Two racks turn this shaft, and the shaft turns our rotary table. Heights are above the body's base, on the table's axis.

- Racks: module 0.8, 20 degrees, on opposite sides; pitch lines 8.8 mm from the axis, middle at 18.5, 12 mm wide.
- Lower bearing: 12 mm bore, 4.3 to 9.3. You must lower into it from above and lift out again.
- Main bearing: 30 mm bore, 33.5 to 42.5. The table clamps its inner ring down onto you.
- Table: its hub fills the ring down to 40.5. Six M5 screws on a 20 mm circle pass through it, the first 30 degrees from a 3 mm pin that lies 12 mm from the axis and sets the angle.
- Room: 22 mm across up to 30.4, then 35 mm.
- Hoses need 8 mm through the middle.

Torque is 6.1 N m. Tilt loads the lower bearing with 350 N. 3,000 a year.

Teeth, two bearing journals and a long hole on one axis make this a turned part. The contact stress on the teeth is about 600 MPa, so it is 42CrMo4, induction hardened, with both journals ground.

An 8.8 mm pitch radius at module 0.8 gives 22 teeth. Their tips are 19.2 mm across and pass down the 22 mm room; a chamfer at the lower end helps them into the racks. The hole is 9 mm.

The foot journal is 0.01 mm under 12 mm, so it slides into its bearing, and its shoulder stays 0.2 mm above the ring. Only the main bearing fixes the height. It is pressed on against a 34 mm flange.

The top ends at 40.2, 0.3 mm below the hub, so the table's screws clamp the ring and not the shaft. The M5 threads are 6.4 mm deep.

The 14 mm neck is the slimmest part above the teeth. Tilt bends it with 350 N x 24 mm, about 38 MPa.

CAD program (FreeCAD, mm):

```python
"""Pinion. On the table's axis at its working height; a tooth and the pin lie toward +x."""

import math
import FreeCAD as App
import Part
from FreeCAD import Vector

EDGE = 0.5  # chamfer on the teeth's lower ends and on the top of the main journal
BORE_Z = 18.5
M5 = (5, 0.8, 4.2)
DRILL_POINT = 140
MOUTH = 0.3  # countersink beyond a thread or a fitted hole
LEAD = 0.3  # lead-in on small shafts and rings
MAIN_D = 30
MAIN_Z = 33.5
MAIN_JOURNAL_D, MAIN_SHOULDER_D = MAIN_D + 0.01, 34  # k5
FOOT_D = 12
FOOT_JOURNAL_D = FOOT_D - 0.01
MODULE, TEETH, PRESSURE_ANGLE, BACKLASH = 0.8, 22, 20, 0.04
PITCH_R = MODULE * TEETH / 2
TOOTH_PITCH = math.pi * MODULE
FACE_W = 12  # the whole width of the racks; at 6.1 N m the hardened flanks bear 600 MPa
GEAR_Z = BORE_Z - FACE_W / 2
HOLLOW_D = 9
NECK_D, NECK_R = 14, 0.7
PINION_Z0, PINION_SHOULDER_Z, FLANGE_Z, PINION_TOP = 4.3, 9.5, 30.8, 40.2
RELIEF_W, RELIEF_DEPTH = 1, 0.25  # run-out for the grinding wheel
HUB_SCREW_R, HUB_SCREWS, HUB_THREAD = 10, 6, 6.4
PIN_D, PIN_L, PIN_R, PIN_PROUD = 3, 8, 12, 3.5
PIN_TIGHT_D = PIN_D - 0.02
PIN_DRILL, PIN_DRILLED = 2.8, 0.6
SIDES = (-1, 1)


def polar(radius, angle):
    return radius * math.cos(math.radians(angle)), radius * math.sin(math.radians(angle))


def ring_of(radius, count, start=0):
    return [polar(radius, start + 360 * k / count) for k in range(count)]


HUB_HOLES = ring_of(HUB_SCREW_R, HUB_SCREWS, 30)


def turned(profile):
    """A solid of revolution from (radius, height) corners."""
    points = [Vector(r, 0, h) for r, h in profile]
    face = Part.Face(Part.makePolygon(points + points[:1]))
    return face.revolve(Vector(0, 0, 0), Vector(0, 0, 1), 360)


def point_length(d):
    return d / 2 / math.tan(math.radians(DRILL_POINT / 2))


def drilled_depth(thread, depth):
    """The tap drill goes a pitch and a half beyond the thread."""
    return round(depth + 1.5 * thread[1] + 0.05, 1)


def tapped(thread, depth):
    """A blind tapped hole, countersunk, from z = 0 downward."""
    r, core = thread[0] / 2, thread[2] / 2
    drilled = drilled_depth(thread, depth)
    return turned([(0, 0), (r + MOUTH, 0), (r, -MOUTH), (r, -depth), (core, -depth), (core, -drilled), (0, -drilled - point_length(2 * core))])


def pin_hole(d, depth):
    """A reamed blind hole for the pin, ending in the drill's point."""
    r, core, drilled = d / 2, PIN_DRILL / 2, depth + PIN_DRILLED
    return turned([(0, 0), (r + MOUTH, 0), (r, -MOUTH), (r, -depth), (core, -depth), (core, -drilled), (0, -drilled - point_length(PIN_DRILL))])


def tooth_gap():
    """The space between two involute teeth, about the x axis."""
    base_r = PITCH_R * math.cos(math.radians(PRESSURE_ANGLE))
    root_r, out_r = PITCH_R - 1.25 * MODULE, PITCH_R + 1.1 * MODULE

    def involute(r):
        a = math.acos(base_r / r)
        return math.tan(a) - a

    def flank(r, side):
        half = (TOOTH_PITCH / 2 + BACKLASH) / (2 * PITCH_R) - involute(PITCH_R) + involute(max(r, base_r))
        x, y = polar(r, side * math.degrees(half))
        return Vector(x, y, 0)

    radii = [base_r + (out_r - base_r) * (k / 5) ** 1.5 for k in range(6)]
    edges = []
    for side in SIDES:
        edges.append(Part.LineSegment(flank(root_r, side), flank(base_r, side)).toShape())
        curve = Part.BSplineCurve()
        curve.interpolate([flank(r, side) for r in radii])
        edges.append(curve.toShape())
    edges.append(Part.Arc(flank(root_r, -1), Vector(root_r, 0, 0), flank(root_r, 1)).toShape())
    edges.append(Part.LineSegment(flank(out_r, -1), flank(out_r, 1)).toShape())
    return Part.Face(Part.Wire(Part.sortEdges(edges)[0]))


tip, foot, seat = PITCH_R + MODULE, FOOT_JOURNAL_D / 2, MAIN_JOURNAL_D / 2
pinion = turned([
    (HOLLOW_D / 2 + LEAD, PINION_Z0), (foot - LEAD, PINION_Z0), (foot, PINION_Z0 + LEAD), (foot, PINION_SHOULDER_Z - RELIEF_W),
    (foot - RELIEF_DEPTH, PINION_SHOULDER_Z - RELIEF_W), (foot - RELIEF_DEPTH, PINION_SHOULDER_Z), (NECK_D / 2, PINION_SHOULDER_Z),
    (NECK_D / 2, GEAR_Z), (tip - EDGE, GEAR_Z), (tip, GEAR_Z + EDGE), (tip, GEAR_Z + FACE_W), (NECK_D / 2, GEAR_Z + FACE_W),
    (NECK_D / 2, FLANGE_Z), (MAIN_SHOULDER_D / 2, FLANGE_Z), (MAIN_SHOULDER_D / 2, MAIN_Z), (seat - RELIEF_DEPTH, MAIN_Z),
    (seat - RELIEF_DEPTH, MAIN_Z + RELIEF_W), (seat, MAIN_Z + RELIEF_W), (seat, PINION_TOP - EDGE), (seat - EDGE, PINION_TOP),
    (HOLLOW_D / 2 + LEAD, PINION_TOP), (HOLLOW_D / 2, PINION_TOP - LEAD), (HOLLOW_D / 2, PINION_Z0 + LEAD)])
circles = [e for e in pinion.Edges if isinstance(e.Curve, Part.Circle)]
pinion = pinion.makeFillet(NECK_R, [e for e in circles if abs(e.Curve.Radius - NECK_D / 2) < 1e-3 and e.Curve.Center.z > BORE_Z])
# the seam of the turned faces goes into a tooth gap, so that it splits no tooth
pinion = pinion.rotated(Vector(0, 0, 0), Vector(0, 0, 1), 180 / TEETH)

gap = tooth_gap().extrude(Vector(0, 0, FACE_W)).translated(Vector(0, 0, GEAR_Z))
pinion = pinion.cut([gap.rotated(Vector(0, 0, 0), Vector(0, 0, 1), (180 + 360 * k) / TEETH) for k in range(TEETH)])

holes = [tapped(M5, HUB_THREAD).translated(Vector(x, y, PINION_TOP)) for x, y in HUB_HOLES]
holes.append(pin_hole(PIN_TIGHT_D, PIN_L - PIN_PROUD).translated(Vector(PIN_R, 0, PINION_TOP)))
pinion = pinion.cut(holes)

result = pinion
Part.show(result)
```
